Job: the lid of a cable box on the floor, behind a robot's base. It keeps water out to IP67 and comes off for service.

The box's top rim is flat, 600 mm wide and 179 mm deep, and carries a seal of 2 mm NBR rubber that must be squeezed to 1.6 mm. Take the rim's front edge and the middle of its width as datum. Fourteen M5 x 10 screws hold the lid. Six lie at 16 mm and six at 163 mm from the front, 113.6 mm apart; one lies at each end, 284 mm from the middle and 89.5 mm from the front. The rim's threads are 4 mm deep and open into the box, so the screws go in with fresh locking compound each time, which seals them.

An iron post rises past the lid at the front edge, 48 mm wide, so do not cross that line. Two cable sockets stick out 32 mm behind the box, below the lid, and need shelter from dripping coolant. Yearly need: 1,500.

Nothing here needs a bend, so the lid is one flat laser-cut blank with no tooling. Stainless 304 stands the coolant without paint, which fitters would scratch at every opening.

The sheet is 2.5 mm thick. With the 1.6 mm seal, an M5 x 10 screw then reaches 5.9 mm down, past all 4 mm of thread. The fourteen holes are Ø5.5.

With a seal of solid rubber, the lid would miss IP67. That squeeze takes at least 1 MPa, which would bow the sheet by 1.7 mm between screws 113.6 mm apart, against only 0.4 mm of squeeze, so the seal would go slack there. I therefore ask the seal's designer for soft closed-cell NBR sponge, also 2 mm thick, that needs no more than 0.05 MPa: the sheet then bows by 0.09 mm, and the seal stays squeezed by 0.3 mm. The lid depends on that seal for IP67. The screws would crush sponge flat, so a stainless M6 washer, 1.6 mm thick, goes round each screw under the lid and stops it at the right squeeze. To take the washers, the seal's fourteen holes must be 13 mm wide, which I ask of its designer too.

The blank measures 221 x 620 mm. It starts 1 mm behind the front line, to clear the post. It overhangs the box by 10 mm at each side, so drips fall clear of the seal's edge. At the rear it runs 43 mm past the box, which roofs the sockets with 11 mm to spare. The corners have a 14 mm radius, because the overhang stands at shin height.

CAD program (build123d, mm):

```python
"""Base cover. X runs to the rear and Z up, from the floor under the robot's first axis: the rim's front edge lies at X = 400, its top at Z = 198."""

import math
from typing import NamedTuple
from build123d import *

X, Y, Z = Vector(1, 0, 0), Vector(0, 1, 0), Vector(0, 0, 1)
ORIGIN = Vector(0, 0, 0)
STOCK = 3  # on every machined face of a casting
LEAD = 1  # lead-in chamfer
PITCH = {3: 0.5, 4: 0.7, 5: 0.8, 6: 1, 8: 1.25, 10: 1.5, 12: 1.75, 16: 2, 24: 3, 25: 1.5, 13.157: 1.337, 20.955: 1.814}
TAP_DRILL = {3: 2.5, 4: 3.3, 5: 4.2, 6: 5, 8: 6.8, 10: 8.5, 12: 10.2, 16: 14, 24: 21, 25: 23.5, 13.157: 11.8, 20.955: 19}
CLEARANCE = {3: 3.4, 4: 4.5, 5: 5.5, 6: 6.6, 8: 9, 10: 11, 12: 13.5, 16: 17.5}
DRILL_POINT = 118


class Seat(NamedTuple):
    """Round milled faces: a ring or disc, from `above` over each point to `depth` under it."""
    name: str
    at: list
    out: Vector
    d: float
    depth: float = 0
    inner: float = 0
    above: float = STOCK + 1
    fit: str = ""  # "bore" or "spigot": finished to size, with a lead-in; "sized": the same without one; "groove": in a bore's wall


class Flat(NamedTuple):
    """An oblong milled face, with the cutter's radius in its corners."""
    name: str
    at: Vector
    out: Vector
    along: Vector
    length: float
    width: float
    cutter: float = 63
    above: float = STOCK + 1
    band: float = 0  # how far the face reaches in from its edge, if the middle is open


class Holes(NamedTuple):
    """Drilled, tapped or reamed holes; `depth` is that of the full size."""
    name: str
    at: list
    out: Vector
    d: float
    depth: float
    kind: str = "drill"
    through: bool = False

    @property
    def drill(self):
        return {"drill": self.d, "tap": TAP_DRILL.get(self.d), "ream": round(self.d - 0.3, 1)}[self.kind]

    @property
    def drilled(self):
        return self.depth + (0 if self.through else {"drill": 0, "tap": math.ceil(2.5 * PITCH.get(self.d, 0)), "ream": 2}[self.kind])


class Screws(NamedTuple):
    """A screwed joint: points on the joint face, the side of the heads, thread, length and clamped thickness."""
    at: list
    out: Vector
    d: int
    length: int
    grip: float

    @property
    def heads(self):
        return [p + self.out * self.grip for p in self.at]

    def tapped(self, name, through=0):
        depth = through or math.ceil(self.length - self.grip + 2 * PITCH[self.d])
        return Holes(name, self.at, self.out, self.d, depth, "tap", bool(through))

    def clear(self, name):
        return Holes(name, self.at, -self.out, CLEARANCE[self.d], self.grip + STOCK, through=True)

    def spot_faces(self, name, above, d=0):
        return Seat(name, self.heads, self.out, d or 2 * self.d, above=above)


def facing(at, out, x=None):
    """The plane through a point that looks along `out`."""
    return Plane(at, x_dir=x or (Y if abs(out.X) > 0.9 else (X - out * out.X).normalized()), z_dir=out)


def on_plane(axis, level, points):
    """Points of an outline, set at a level along "X", "Y" or "Z"."""
    return [Vector({"X": (level, u, v), "Y": (u, level, v), "Z": (u, v, level)}[axis]) for u, v in points]


def outline(corners, inset=0):
    """A polygon of anticlockwise corners (u, v) or (u, v, radius), with its sides moved in by `inset`."""
    points, bends = [Vector(*c[:2]) for c in corners], []
    for before, here, after, corner in zip(points[-1:] + points, points, points[1:] + points[:1], corners):
        a, b = (before - here).normalized(), (after - here).normalized()
        half, convex = math.radians(a.get_angle(b)) / 2, math.copysign(1, b.cross(a).Z)
        inward = (a + b).normalized()
        here = here + inward * (convex * inset / math.sin(half))
        r = max(corner[2] - convex * inset, 3 if inset else 0) if len(corner) > 2 else 0
        bends.append((here + a * (r / math.tan(half)), here + inward * (r / math.sin(half) - r), here + b * (r / math.tan(half)), r))
    edges = []
    for (start, mid, end, r), following in zip(bends, bends[1:] + bends[:1]):
        edges += [Edge.make_three_point_arc(start, mid, end)] if r else []
        edges += [Edge.make_line(end, following[0])] if (end - following[0]).length > 1e-6 else []
    return Face(Wire(edges))


def oblong(u0, u1, v0, v1, r=0):
    return [(u, v, r) if r else (u, v) for u, v in ((u0, v0), (u1, v0), (u1, v1), (u0, v1))]


def laid(face, axis, level):
    """An outline in (y, z), (x, z) or (x, y), set at a level along its axis."""
    return {"X": Plane.YZ.offset(level), "Y": Plane.XZ.offset(-level), "Z": Plane.XY.offset(level)}[axis].location * face


def pad(face, axis, start, end, draft=0, edge=0, mode=Mode.ADD):
    """Extrudes an outline from one level to another, with draft and a rounded far edge."""
    way = {"X": X, "Y": Y, "Z": Z}[axis] * (end - start)
    base = laid(face, axis, start)
    base = base if base.normal_at().dot(way) > 0 else -base
    block = Solid.extrude_taper(base, way, draft) if draft else Solid.extrude(base, way)
    if edge:
        block = block.fillet(edge, block.faces().sort_by(Axis(ORIGIN, way))[-1].edges())
    return add(block, mode=mode)


def revolved(profile, at=ORIGIN, out=Z):
    """A solid of revolution from a profile of (radius, height) or (radius, height, corner radius)."""
    return Solid.revolve(laid(outline(profile), "Y", 0), 360, Axis.Z).moved(facing(at, out).location)


def rod_of(d, start, end, bore=0):
    return oblong(bore / 2, d / 2, min(start, end), max(start, end))


def cutters(cut):
    """The solids that one machining feature takes away."""
    if isinstance(cut, Flat):
        face = outline(oblong(-cut.length / 2, cut.length / 2, -cut.width / 2, cut.width / 2, cut.cutter / 2))
        return [Solid.extrude(facing(cut.at, cut.out, cut.along).location * face, cut.out * cut.above)]
    r = cut.d / 2
    if isinstance(cut, Seat):
        r0 = cut.inner / 2
        wall = [(r, -LEAD), (r + LEAD, 0), (r + LEAD, cut.above)] if cut.fit == "bore" else [(r, cut.above)]
        core = [(r0 - LEAD, cut.above), (r0 - LEAD, 0), (r0, -LEAD)] if cut.fit == "spigot" else [(r0, cut.above)]
        profile = [(r0, -cut.depth), (r, -cut.depth), *wall, *core]
    elif cut.through:
        profile = rod_of(cut.d, -cut.depth, STOCK)
    else:
        small = cut.drill / 2
        step = [(small, -cut.depth)] if cut.kind != "drill" else []
        tip = cut.drilled + small / math.tan(math.radians(DRILL_POINT / 2))
        profile = [(0, -tip), *([(small, -cut.drilled)] if step else []), *step, (r, -cut.depth), (r, STOCK), (0, STOCK)]
    return [revolved(profile, p, cut.out) for p in cut.at]


def machine(cuts):
    """Takes the listed features out of the piece that is being built: faces first, then holes."""
    for cut in cuts:
        if not isinstance(cut, Holes):
            add(cutters(cut), mode=Mode.SUBTRACT)
    if holes := [solid for cut in cuts if isinstance(cut, Holes) for solid in cutters(cut)]:
        add(holes, mode=Mode.SUBTRACT)


NECK_END = 400
BOX_SHEET = 2.5
GASKET = 1.6  # the sponge seal as squeezed; a washer of this thickness round each screw stops the lid here


def punched(name, screws):
    return Holes(name, screws.heads, screws.out, CLEARANCE[screws.d], screws.grip + 0.5, through=True)


def round_rim(u0, u1, v0, v1):
    """Fourteen places round an oblong: six along each long side, and one at each end."""
    return [(u0 + (u1 - u0) * k / 5, v) for k in range(6) for v in (v0, v1)] + [(u, (v0 + v1) / 2) for u in (u0, u1)]


BOX_REAR = 575
BOX_HALF = 300
BOX_TOP = 194
COVER_END = 622
BOX_FRAME = 4
BOX_BACK = BOX_REAR + BOX_FRAME
LID_FACE = BOX_TOP + BOX_FRAME
TOP_SCREWS = Screws(on_plane("Z", LID_FACE, [(x, y) for y, x in round_rim(16 - BOX_HALF, BOX_HALF - 16, NECK_END + 16, BOX_BACK - 16)]), Z, 5, 10, BOX_SHEET + GASKET)

with BuildPart() as cover:
    pad(outline(oblong(NECK_END + 1, COVER_END, -BOX_HALF - 10, BOX_HALF + 10, 14)), "Z", LID_FACE + GASKET, LID_FACE + TOP_SCREWS.grip)
    machine([punched("screw holes", TOP_SCREWS)])

result = cover.part
```
